A low tie beam joins the two stands of a welding positioner. Design the foot that fixes it to the concrete, two per machine, 300 a year. The beam is a steel box, 150 mm wide and 100 mm high with 16 mm corner radii; its underside is 55 mm above the floor. The foot is welded to the beam's side face, which is the datum, and reaches out from there under the turning work. Within 110 mm of that face, everything must stay below 130 mm above the floor. An M20 anchor holds the foot, and the fitter must be able to level it on a slightly uneven floor. Should the stands' own anchors slacken, each foot takes 2 kN of uplift.

An angle does the job in one piece: a 10 mm S235 blank, 80 mm wide, laser cut and bent once with a 15 mm inside radius. No weld is then needed at the corner, where the bending is greatest.

The upright leg is 125 mm high. It overlaps the beam's side by 70 mm, 54 mm of that on the flat above the corner radius, and stays under the 130 mm limit. The floor leg is 105 mm long.

The 22 mm anchor hole is 75 mm from the datum. Uplift of 2 kN has a lever of 70 mm to the middle of the upright leg: 140,000 / 1333 mm³ = 105 MPa, against 235. An M10 thread for a levelling screw sits at 42 mm, beyond the bend and about 9 mm clear of a 37 mm anchor washer. The screw alone can't hold the level against the anchor, which pulls 33 mm further out: 235 × 1167 mm³ / 33 = 8.3 kN brings the leg to yield at the thread, and a tightened M20 anchor pulls several times that. So the screw only sets the height, and steel shims carry the clamping. They are 50 mm square, with a 22 mm slot to the middle, and slide in round the anchor from the leg's free end, where they stop 3 mm short of the screw. The fitter levels the foot, fills the gap with them and only then tightens the nut, whose pull passes straight through them to the floor.

The model, in OpenSCAD:

```openscad
// Tie foot.

$fn = 96;

FLOOR_W = 80;
ANCHOR_D = 22;
TIE_FOOT = [[0, 125], [0, 0], [105, 0]];
TIE_FOOT_T = 10;
TIE_FOOT_R = 15;
TIE_ANCHOR = [75, TIE_FOOT_T, 0];
TIE_JACK_TAP = [42, TIE_FOOT_T, 0];  // levelling screw; slotted shims round the anchor bear its pull
TIE_JACK_D = 10;

eps = 0.01;

function arc(centre, r, from, to) =
    let (n = $fn / 4)
    [for (i = [0:n]) let (a = from + (to - from) * i / n) centre + r * [cos(a), sin(a)]];

// Cuts a hole down through the wall, from a spot on its upper face.
module drill(spot, d, depth) {
    translate(spot)
        rotate([90, 0, 0])
            translate([0, 0, -eps])
                cylinder(d = d, h = depth + 2 * eps);
}

// Section of bent sheet: the points run along the outer face of an upright and a foot.
module bent(points, t, r) {
    centre = points[1] + [r + t, r + t];
    polygon([
        points[0],
        each arc(centre, r + t, 180, 270),
        points[2],
        points[2] + [0, t],
        each arc(centre, r, 270, 180),
        points[0] + [t, 0]
    ]);
}

difference() {
    linear_extrude(height = FLOOR_W, center = true)
        bent(TIE_FOOT, TIE_FOOT_T, TIE_FOOT_R);
    drill(TIE_ANCHOR, ANCHOR_D, TIE_FOOT_T);
    drill(TIE_JACK_TAP, TIE_JACK_D, TIE_FOOT_T);
}
```
